- Closes the front of an underwater electronics tube and carries the pilot camera with its dome.
- Datum: the tube's front end, on its axis; y up, z forward.
- Tube: 110 mm outside, with a sealing bore of 103 mm, 19 mm deep.
- Dome in front: flange 92 × 4 mm, O-ring 80 × 2.5, and a ring with six M4 screws on a 102 mm circle, the first at 30°.
- Camera carrier behind: four M3 screws on a 79 mm circle at 45°; its arms reach forward through the cap and need 64 mm clear.
- Four M5 tie rods at (±58, 29) and (±44, −43).
- A guard plate on each side, at x ±66, with M4 screws at y −38 and 12.
- Keep clear of two lamps, 42 mm across, at (±83, 49), which reach forward to z 6, and of a foam block below, whose top is at y −69.
- Load: 3 MPa of sea water, 25 kN along the axis.
- It must come off for service. 30 a year.

The cap joins two static seals and must open often, so it plugs into the tube without a thread. The spigot is 102.92 mm across and 18 mm long, with two grooves for 2.5 mm O-rings; the second backs up the first.

Its plate is 17 mm thick. The dome's M4 threads, drilled 11.4 mm deep, end 5.6 mm before the back. The carrier's M3 holes come from behind and stop 7 mm below the dome's seal groove, so no screw opens a leak path. The guards' M4 threads enter the edge at mid-thickness.

A 70 mm bore passes the camera carrier and still leaves a face for the dome's groove. The outline is 132 mm wide, set by the guards, and leaves 8 mm from each upper tie rod's centre to the side.

Bores and spigot are turned together from 6061-T6, so that they run true. The mill then cuts outline, face groove and holes, and hard anodising protects it from the sea.

CAD program (FreeCAD, mm):

```python
"""Front cap."""

import math
import FreeCAD as App
import Part
from FreeCAD import Vector

PITCH = {2: 0.4, 2.5: 0.45, 3: 0.5, 4: 0.7, 5: 0.8, 6: 1.0, 8: 1.25, 10: 1.5, 14: 1.5, 16: 1.5}
CLEAR = {2: 2.4, 2.5: 2.9, 3: 3.4, 4: 4.5, 5: 5.5, 6: 6.6}
GROOVE = {1.5: (2.1, 1.2), 2: (2.8, 1.6), 2.5: (3.4, 2.0)}  # O-ring cord: width and depth, 20% squeeze
HULL_SEAT = 103
SPIGOT_L = 18
SPIGOT_BORE = 92
SPIGOT_GROOVES = (5.5, 12)
FRONT_CAP_T = 17
CAP_HALF = 66
CAP_BORE = 70
TIE_RODS = [(58, 29), (-58, 29), (44, -43), (-44, -43)]
DOME_SEAL_D = 80
DOME_RING_HALF = 57
DOME_RING_FLAT = 25
DOME_PCD = 102
GUARD_SCREWS = (-38, 12)
BRACKET_PCD = 79
X = Vector(1, 0, 0)
Z = Vector(0, 0, 1)
SIDES = (1, -1)


def outline(points):
    """A closed face through (u, v, corner radius)."""
    arcs = []
    for i, (u, v, radius) in enumerate(points):
        corner = Vector(u, v, 0)
        before = Vector(*points[i - 1][:2], 0) - corner
        after = Vector(*points[(i + 1) % len(points)][:2], 0) - corner
        before.normalize()
        after.normalize()
        inward = before + after
        inward.normalize()
        half_angle = before.getAngle(after) / 2
        reach = radius / math.tan(half_angle)
        middle = corner + inward * (radius / math.sin(half_angle) - radius)
        arcs.append((corner + before * reach, middle, corner + after * reach))
    edges = []
    for i, arc in enumerate(arcs):
        edges.append(Part.Arc(*arc).toShape())
        edges.append(Part.LineSegment(arc[2], arcs[(i + 1) % len(arcs)][0]).toShape())
    return Part.Face(Part.Wire(edges))


def both_sides(half):
    """A half outline and its mirror image about u = 0."""
    return [*half, *[(-p[0], *p[1:]) for p in reversed(half)]]


def bolt_circle(diameter, count, start=0):
    turns = [math.radians(start + 360 * k / count) for k in range(count)]
    return [(diameter / 2 * math.cos(a), diameter / 2 * math.sin(a)) for a in turns]


def on(points, z):
    return [(u, v, z) for u, v in points]


def ring(outer, inner, z, height):
    """A ring about the z axis, from z upwards, given by its radii."""
    base = Vector(0, 0, z)
    return Part.makeCylinder(outer, height, base).cut(Part.makeCylinder(inner, height, base))


def holes(body, mouths, way, d, depth):
    for p in mouths:
        body = body.cut(Part.makeCylinder(d / 2, depth, Vector(*p), way))
    return body


def tapped(body, mouths, way, m, depth):
    """Blind threads, drilled two pitches deeper."""
    body = holes(body, mouths, way, m, depth)
    return holes(body, mouths, way, m - PITCH[m], depth + 2 * PITCH[m])


def face_groove(body, z, ring_bore, cord):
    """An O-ring groove in a face that looks along +z."""
    width, depth = GROOVE[cord]
    return body.cut(ring((ring_bore + cord + width) / 2, (ring_bore + cord - width) / 2, z - depth, depth))


def shaft_groove(body, z, bore, cord):
    """The groove of an O-ring that seals in a bore."""
    width, depth = GROOVE[cord]
    return body.cut(ring(bore / 2, bore / 2 - depth, z - width / 2, width))


DOME_SCREWS = bolt_circle(DOME_PCD, 6, 30)
BRACKET_SCREWS = bolt_circle(BRACKET_PCD, 4, 45)


def spigot():
    """The plug of a hull cap, below z = 0, with two O-ring grooves."""
    r = HULL_SEAT / 2 - 0.04
    plug = Part.makeCylinder(r, SPIGOT_L - 1, Vector(0, 0, 1 - SPIGOT_L))
    plug = plug.fuse(Part.makeCone(r - 0.6, r, 1, Vector(0, 0, -SPIGOT_L)))
    plug = holes(plug, [(0, 0, -SPIGOT_L)], Z, SPIGOT_BORE, SPIGOT_L)
    for z in SPIGOT_GROOVES:
        plug = shaft_groove(plug, -z, HULL_SEAT, 2.5)
    return plug


cap = outline(both_sides([(50, -64, 6), (CAP_HALF, -48, 6), (CAP_HALF, 36, 7), (48, 37.5, 6), (DOME_RING_FLAT + 2, DOME_RING_HALF, 6)])).extrude(Z * FRONT_CAP_T)
cap = cap.fuse(spigot()).removeSplitter()
cap = holes(cap, [(0, 0, 0)], Z, CAP_BORE, FRONT_CAP_T)
cap = face_groove(cap, FRONT_CAP_T, DOME_SEAL_D, 2.5)
cap = holes(cap, on(TIE_RODS, 0), Z, CLEAR[5], FRONT_CAP_T)
cap = tapped(cap, on(DOME_SCREWS, FRONT_CAP_T), Z * -1, 4, 10)
cap = tapped(cap, on(BRACKET_SCREWS, 0), Z, 3, 7)
for side in SIDES:
    cap = tapped(cap, [(side * CAP_HALF, y, FRONT_CAP_T / 2) for y in GUARD_SCREWS], X * -side, 4, 8)

result = cap.removeSplitter()
Part.show(result)
```
